Lid for the cable junction box on a robot's elbow. Origin at the middle of the box's milled rim, which measures 82 by 72 mm with 9 mm corners. Four M4 threads sit at ±33 mm along it and ±28 mm across.

The lid also carries the plug strip on its inside, so that the fitter can draw the strip out with the lid and plug in nine leads on the bench side. The strip's body is 44 by 40 mm and 14 mm deep. Two M3 screws, 54 mm apart on the long centreline, hold its 2.5 mm ears. The lid takes the push and pull of plugging by hand. The outside sees spatter and passing hands, and water or dust must not get in through the lid. 400 a year.

The outside must stay whole, so the strip's M3 threads are blind, from the inner face. With 5 mm of thread, run-out and drill point, each hole is about 6.5 mm deep. A 6 mm plate would be pierced; 8 mm leaves 1.5 mm.

The lid is flat, so it is laser-cut from 6061-T6 plate to the rim's own 82 by 72 mm outline, with no tooling. The mill then adds a 2 mm chamfer round the outer edge and the holes, and tumbling takes off the burrs.

The four rim screws sit in 8 mm pockets, 4.5 mm deep. Their 4 mm heads lie below the surface, where nothing catches, and 3.5 mm of metal is left under them. The plate is stiff enough to press evenly on a bead of liquid gasket.

CAD program (FreeCAD, mm):

```python
"""Junction lid, drawn in the elbow's coordinates: the middle of the box's rim lies at (120, -106, 211).

The lid's long side runs along X, and its outer face looks to -Y.
"""

import FreeCAD as App
import Part
from FreeCAD import Vector

THREAD_PITCH = {3: 0.5, 4: 0.7, 5: 0.8, 6: 1, 8: 1.25, 10: 1.5, 14: 1.5, 16: 2, 25: 1.5}
TAP_DRILL = {3: 2.5, 4: 3.3, 5: 4.2, 6: 5, 8: 6.8, 10: 8.5, 14: 12.5, 25: 23.5}
CLEAR = {3: 3.4, 4: 4.5, 5: 5.5, 6: 6.6, 8: 9, 10: 11}

JUNCTION_AT, JUNCTION_SIZE, JUNCTION_Y, LID_T = (120, 211), (82, 72), -106, 8
JUNCTION_SPOTS = [(JUNCTION_AT[0] + u, JUNCTION_AT[1] + v) for u in (-33, 33) for v in (-28, 28)]
STRIP_SPOTS = [(JUNCTION_AT[0] + u, JUNCTION_AT[1]) for u in (-27, 27)]
LID_CORNER, LID_CHAMFER, LID_SEAT = 9, 2, JUNCTION_Y - 3.5

length, width = JUNCTION_SIZE
outer = JUNCTION_Y - LID_T
inward, outward = Vector(0, 1, 0), Vector(0, -1, 0)

lid = Part.makeBox(length, LID_T, width, Vector(JUNCTION_AT[0] - length / 2, outer, JUNCTION_AT[1] - width / 2))
corners = [e for e in lid.Edges if abs(e.CenterOfMass.y - (outer + LID_T / 2)) < 0.01]
lid = lid.makeFillet(LID_CORNER, corners)
rim = [e for e in lid.Edges if abs(e.CenterOfMass.y - outer) < 0.01]
lid = lid.makeChamfer(LID_CHAMFER, rim)

# screw pockets
for x, z in JUNCTION_SPOTS:
    lid = lid.cut(Part.makeCylinder(8 / 2, LID_SEAT - outer + 10, Vector(x, LID_SEAT, z), outward))

# screw holes
for x, z in JUNCTION_SPOTS:
    lid = lid.cut(Part.makeCylinder(CLEAR[4] / 2, 5, Vector(x, LID_SEAT, z), inward))

# plug strip threads
core, floor = TAP_DRILL[3] / 2, 5 + 2 * THREAD_PITCH[3]
for x, z in STRIP_SPOTS:
    mouth = Vector(x, JUNCTION_Y, z)
    lid = lid.cut(Part.makeCylinder(3 / 2, 5, mouth, outward))
    lid = lid.cut(Part.makeCylinder(core, floor, mouth, outward))
    lid = lid.cut(Part.makeCone(core, 0, 0.36 * core, Vector(x, JUNCTION_Y - floor, z), outward))

result = lid
Part.show(result)
```
